A technician must pull a fan tray out of a running switch with one hand, and this part gives the grip and the latch. Datum: outer face of the tray's grille (y, positive into the bay), centre plane (x), latch height (z).

The grille is 0.8 thick. Screws of 2.2 x 6.5 come through it from behind at x ±11.8. It has openings 4 high from x ±15.4 outward. The tray's side walls have windows 4 high from y 3.3 to 9.0, outer faces at x ±20.7. The bay walls are 1 mm steel with inner faces at x ±20.9, slotted 4 high from y 3.5 to 9.8. A label 7 mm square and 0.15 thick is glued into a recess in the middle of the grip's front.

It must latch by itself on insertion, release at 15 N a side or less, and hold a 50 N pull when latched. It may stand 44 mm out, with 25 mm free beside it for fingers. V-0 plastic, red, up to 60 °C, 100 swaps, 100,000 a year.

Grip and latch are one moulding in PC-ABS V-0, which saves separate springs. It is a loop 11 mm high that stands 37 mm out, on two feet with pilot holes for the screws.

Slots part each leg into three ribs. The outer ribs carry the grip, and the middle one is a sprung arm that thins from about 3 mm near its root to 2.2 mm behind the hook, so that it bends more evenly. It swells 1.3 mm beyond the others. Pressing it flush takes about 7 N and draws the nose in about 1.9 mm, against the 1.7 mm needed in a centred tray. The grille's opening stops it before it is overbent.

The nose has a ramp for insertion and a hook undercut 18 degrees, so a pull draws it outward into the slot. At 25 N an arm the section behind the hook sees about 35 MPa. The throat is rounded to 0.8 mm to keep the notch effect down, and a pull test must confirm it.

The model, in CadQuery:

```python
"""Handle."""

import math
import cadquery as cq

FAN = 40
HANDLE_LABEL = 7
T = 0.7
HALF = FAN / 2 + T
HANDLE_H = 11
HANDLE_T = 3.9
BOW_R = 19.95
BOW_Y = -17.1
ARM_H, SLOT_H, SLOT_END, GROOVE_X, GROOVE_DEEP = 3, 1.6, -25.2, (4.6, 15.9), 1.6
FOOT_X, FOOT_H, CURL_R, RIB_R = 11.8, 7.5, 3.5, 1.7
PILOT_D = 1.8
ARM_ROOT, ARM_KNEE, ARM_END, ARM_T, POCKET_X = -21, -15, 8.5, (3.4, 2.65, 2.15), 15.1
NOSE_X = HALF + 1.9
RAMP_X = HALF - 0.3
NOSE_Y = (3.6, 5.4)
UNDERCUT, THROAT_R = 18, 0.8  # the nose hooks behind the bay's wall of 1 mm sheet, so a pull draws it outward; its throat is rounded
SWELL, SWELL_Y = 1.3, -3.5  # the arms swell beyond the outer ribs, so that fingers or flat jaws press them far enough
LABEL_Y = BOW_Y - BOW_R + 0.55


def outline(corners):
    """A sketch from corners (x, y) or (x, y, radius)."""
    points = [c[:2] for c in corners]
    sketch = cq.Sketch().polygon([*points, points[0]])
    for x, y, *radius in corners:
        if radius:
            corner = cq.selectors.NearestToPointSelector((x, y, 0))
            sketch = sketch.reset().vertices(corner).fillet(radius[0])
    return sketch.reset()


def slot_pair(plane, origin, length, height, depth, taper):
    """Two tapered slots, one at the origin's z and one mirrored below."""
    shrink = 2 * depth * math.tan(math.radians(taper))
    return (
        cq.Workplane(plane, origin=origin)
        .slot2D(length, height, 90)
        .workplane(offset=depth)
        .slot2D(length - shrink, height - shrink, 90)
        .loft(ruled=True)
        .mirror("XY", (0, 0, 0), union=True)
    )


def arm_pocket():
    """The room behind a latch arm, which tapers so that it bends evenly."""
    sections = []
    for y, t in zip((ARM_ROOT, ARM_KNEE, ARM_END), ARM_T):
        draft = 0.01 * (y - ARM_ROOT)
        inner, high = POCKET_X + 0.1 - draft, 3.1 + draft
        section = outline([(inner, -high, 1), (BOW_R - t, -high), (BOW_R - t, high), (inner, high, 1)])
        sections.append(section.moved(cq.Location(cq.Vector(0, 0, -y))))
    return cq.Workplane("XZ").placeSketch(*sections).loft(ruled=True)


def arm_slots():
    """The two slots that part a latch arm from the outer ribs."""
    slots = slot_pair(
        "ZY", (NOSE_X + 1, 0, (ARM_H + SLOT_H) / 2), -2 * SLOT_END, SLOT_H + 0.2, NOSE_X + 3.5 - POCKET_X, 1.2
    )
    keep = cq.Workplane("XY", origin=(0, ARM_ROOT, 0)).box(
        POCKET_X + 1.1, -SLOT_END - ARM_ROOT, 2 * HANDLE_H, centered=(False, False, True)
    )
    return slots.cut(keep)


def foot_core():
    """The pilot hole in a foot and the hollow round its boss."""
    deep = 4.2
    draft = deep * math.tan(math.radians(2))
    outer, boss, side = FOOT_X + HANDLE_H / 2 - 1.4, FOOT_X + 2.5, FOOT_X + 1.5
    hollow = (
        cq.Workplane("XY")
        .polyline([(boss, 0), (outer, 0), (outer - draft, -deep), (boss + draft, -deep)])
        .close()
        .revolve(360, (FOOT_X, 0), (FOOT_X, 1))
    )
    keep = (
        cq.Workplane("XY")
        .polyline([(side, 0), (HALF, 0), (HALF, -deep), (side - draft, -deep)])
        .close()
        .extrude(HANDLE_H, both=True)
    )
    pilot = cq.Workplane("XZ", origin=(FOOT_X, 0, 0)).circle(PILOT_D / 2).extrude(6.5, taper=0.5)
    return hollow.cut(keep).union(pilot)


inner, top, arm = BOW_R - HANDLE_T, HANDLE_H / 2, ARM_H / 2
diagonal = math.sqrt(0.5)

# a leg, half the bow and the curl into the foot
handle = (
    cq.Workplane("XY")
    .moveTo(inner - CURL_R, -FOOT_H)
    .lineTo(FOOT_X - 3, -FOOT_H)
    .lineTo(FOOT_X - 3, 3)
    .lineTo(BOW_R, 3)
    .lineTo(BOW_R, BOW_Y)
    .threePointArc((BOW_R * diagonal, BOW_Y - BOW_R * diagonal), (0, BOW_Y - BOW_R))
    .lineTo(-3, BOW_Y - BOW_R)
    .lineTo(-3, BOW_Y - inner)
    .lineTo(0, BOW_Y - inner)
    .threePointArc((inner * diagonal, BOW_Y - inner * diagonal), (inner, BOW_Y))
    .lineTo(inner, -FOOT_H - CURL_R)
    .threePointArc(
        (inner - CURL_R + CURL_R * diagonal, -FOOT_H - CURL_R + CURL_R * diagonal),
        (inner - CURL_R, -FOOT_H),
    )
    .close()
    .extrude(top, taper=1.5)
    .faces(">Z")
    .edges()
    .fillet(RIB_R)
)
quarter = (
    cq.Workplane("XY")
    .polyline([(0, BOW_Y), (0, 3 * BOW_Y), (HALF, 3 * BOW_Y), (HALF, 0), (FOOT_X, 0), (FOOT_X, BOW_Y)])
    .close()
    .extrude(HANDLE_H, both=True)
)
handle = handle.intersect(quarter)

# the round end of the foot
round_end = (
    handle.faces(cq.selectors.NearestToPointSelector((FOOT_X, -FOOT_H / 2, top / 2)))
    .wires()
    .toPending()
    .revolve(180, (FOOT_X, 0, 0), (FOOT_X, -1, 0), combine=False)
)
handle = handle.mirror("XY", (0, 0, 0), union=True).union(round_end)

# the latch arm's swell, and its nose with a hooked face and a ramp
throat = NOSE_Y[0] + (NOSE_X - BOW_R) * math.tan(math.radians(UNDERCUT))
latch = (
    cq.Workplane("XY")
    .placeSketch(
        outline([
            (inner + 1, BOW_Y), (BOW_R - 0.1, BOW_Y), (BOW_R + SWELL + 0.1, SWELL_Y, 4), (BOW_R, -0.5),
            (BOW_R, throat, THROAT_R), (NOSE_X, NOSE_Y[0], 0.2), (NOSE_X, NOSE_Y[1], 1),
            (RAMP_X, ARM_END), (inner + 1, ARM_END),
        ])
    )
    .extrude(arm + SLOT_H / 2, both=True)
)
handle = handle.union(latch).cut(arm_pocket()).cut(arm_slots()).cut(foot_core())

# grooves in the bow
grooves = slot_pair(
    "ZX",
    (sum(GROOVE_X) / 2, BOW_Y - BOW_R, (ARM_H + SLOT_H) / 2),
    GROOVE_X[1] - GROOVE_X[0],
    SLOT_H,
    14,
    0.8,
).cut(cq.Workplane("XY", origin=(0, BOW_Y, 0)).circle(BOW_R - GROOVE_DEEP).extrude(HANDLE_H / 2, both=True))
handle = handle.cut(grooves).mirror("YZ", (0, 0, 0), union=True)

label = (
    cq.Workplane("XZ", origin=(0, LABEL_Y, 0))
    .rect(HANDLE_LABEL + 0.4, HANDLE_LABEL + 0.4)
    .extrude(1)
    .edges("|Y")
    .fillet(0.8)
)
result = handle.cut(label)
```
